A finger pulls this part up to free the lid of a pool cleaner. Datum: its pin's axis, which runs across the machine; y rearward, z up, mm.

- Pin: 4 thick, resting in the lid at x ±27, in supports 3 wide.
- The lid's well is 86 wide.
- A lip on the body, with its underside at z -26 and its front face at y -3.5, is to be caught from below, over the full width if possible.
- A coil spring, 8.5 outside, stands at y 13 with its top at z 5 when shut. It pushes up with 10 N then, and 25 N when open.
- It turns 15 degrees to open, onto two lid posts at x ±10, y 17 to 22, with tops at z -0.15.
- Shut, the spring holds it against the front edge of the well's floor, at y -6, z -12 to -9.5.
- A cover leaves room up to z 5.8 in front and z 10 behind.
- It holds a 0.5 kg lid shut in any attitude.
- Pool water and sun; one per machine, 40,000 a year.

It is a rocker: finger lip in front, hook below, tail behind. Acetal slides on a wet steel pin without grease and springs back, so it is injection moulded from that. Plain acetal chalks and cracks in the sun, so the grade must be a dark copolymer stabilised against ultraviolet light.

The hook is 84 mm wide. In the middle it reaches 2.5 mm under the lip, with 0.8 mm of play; its taper leaves 2.1 mm of reach and 1.2 mm of play at the ends, so the middle bears first. Turning by 15 degrees moves it forward by 27 x sin 15° = 7 mm, well clear.

The finger lip reaches 24.5 mm forward and the spring pushes 13 mm behind the pin. The pull therefore starts near 10 x 13 / 24.5 = 5 N and ends at 13 N, easy for one finger.

The tail is 50 mm wide, so it fits between the pin's supports, and a small stud under it centres the spring. At full travel it lands on the two posts, which spare the spring.

The mould parts in the middle. Each half carries a pin for half of the 4.2 mm bore, and every face tapers away from there, save the stud's flat end, which is only 2.7 mm deep in each half.

The model, in build123d:

```python
"""Latch paddle. Its pin lies on the x axis."""

import math
from build123d import *

LATCH_Y = -138
LATCH_Z = 245
LATCH_HALF = 42
DRAFT = 0.6
LATCH_PIN = 4
CRADLE_X = 27
CATCH_Z = 219
LATCH_SPRING_Y = -125
LATCH_PLAY = 0.8


def tan(angle):
    return math.tan(math.radians(angle))


def point(axis, u, v, w):
    """(u, v) across the axis and w along it: (y, z) across x, (x, z) across y, (x, y) across z."""
    return Vector({"x": (w, u, v), "y": (u, w, v), "z": (u, v, w)}[axis])


def outline(corners, axis="z", at=0.0, grow=0.0):
    """A closed wire through corners (u, v) or (u, v, radius), moved outward by grow."""
    spots = [Vector(c[0], c[1]) for c in corners]
    way = math.copysign(1, sum(a.X * b.Y - a.Y * b.X for a, b in zip(spots, spots[1:] + spots[:1])))
    ends = []
    for k, here in enumerate(spots):
        a, b = (here - spots[k - 1]).normalized(), (spots[(k + 1) % len(spots)] - here).normalized()
        here += Vector(a.Y + b.Y, -a.X - b.X) * (way * grow / (1 + a.dot(b)))
        r = corners[k][2] if len(corners[k]) > 2 else 0
        r = r and max(r + grow * way * math.copysign(1, a.cross(b).Z), 0.3)
        half = math.acos(min(a.dot(b), 1)) / 2
        turn = [here - a * r * math.tan(half), here + (b - a).normalized() * r * (1 / math.cos(half) - 1), here + b * r * math.tan(half)] if r else [here]
        ends.append([point(axis, p.X, p.Y, at) for p in turn])
    edges = []
    for turn, following in zip(ends, ends[1:] + ends[:1]):
        edges += [Edge.make_three_point_arc(*turn)] if len(turn) == 3 else []
        edges.append(Edge.make_line(turn[-1], following[0]))
    return Wire(edges)


def prism(corners, axis, start, end, draft=0.0, grow=0.0):
    """The outline extruded from start to end, narrowing by the draft angle."""
    first = outline(corners, axis, start, grow)
    if not draft:
        return Solid.extrude(Face(first), point(axis, 0, 0, end - start))
    return Solid.make_loft([first, outline(corners, axis, end, grow - abs(end - start) * tan(draft))], ruled=True)


def post(axis, u, v, d, start, end, draft=0.0):
    """A round boss or hole of diameter d at its start, narrowing by the draft angle."""
    base, high = Plane(point(axis, u, v, start), z_dir=point(axis, 0, 0, end - start)), abs(end - start)
    return Solid.make_cone(d / 2, d / 2 - high * tan(draft), high, base) if draft else Solid.make_cylinder(d / 2, high, base)


hook = CATCH_Z - LATCH_Z - LATCH_PLAY
side_view = [(-6, 3.4), (-10, 3.2, 3), (-19, -5, 30), (-24.5, -13.5, 1), (-22.3, -15.2, 1), (-16.5, -7, 27), (-9.2, -0.8, 0.6), (-9.2, -34, 1), (-6, -34, 1), (-5.6, hook - 5.4), (-1, hook - 0.8), (-1, hook), (-6, hook, 0.5)]
tail = [(-7, 0.2), (-4.3, 0.2, 0.6), (-4.3, -4.3, 4.1), (4.3, -4.3, 4.1), (4.3, 1.6, 2), (7.7, 5), (19, 5), (19, 7.8), (6.5, 7.8, 3), (2.8, 4.3, 1), (-2.5, 4.3, 3), (-4.5, 3), (-7, 3)]
with BuildPart() as paddle:
    for side in (1, -1):
        add([prism(side_view, "x", 0, side * LATCH_HALF, DRAFT), prism(tail, "x", 0, side * (CRADLE_X - 2), DRAFT)])
    add(post("z", 0, LATCH_SPRING_Y - LATCH_Y, 6, 6, 3, draft=5))
    add([post("x", 0, 0, LATCH_PIN + 0.2, 0, side * CRADLE_X, draft=-DRAFT) for side in (1, -1)], mode=Mode.SUBTRACT)

result = paddle.part
```
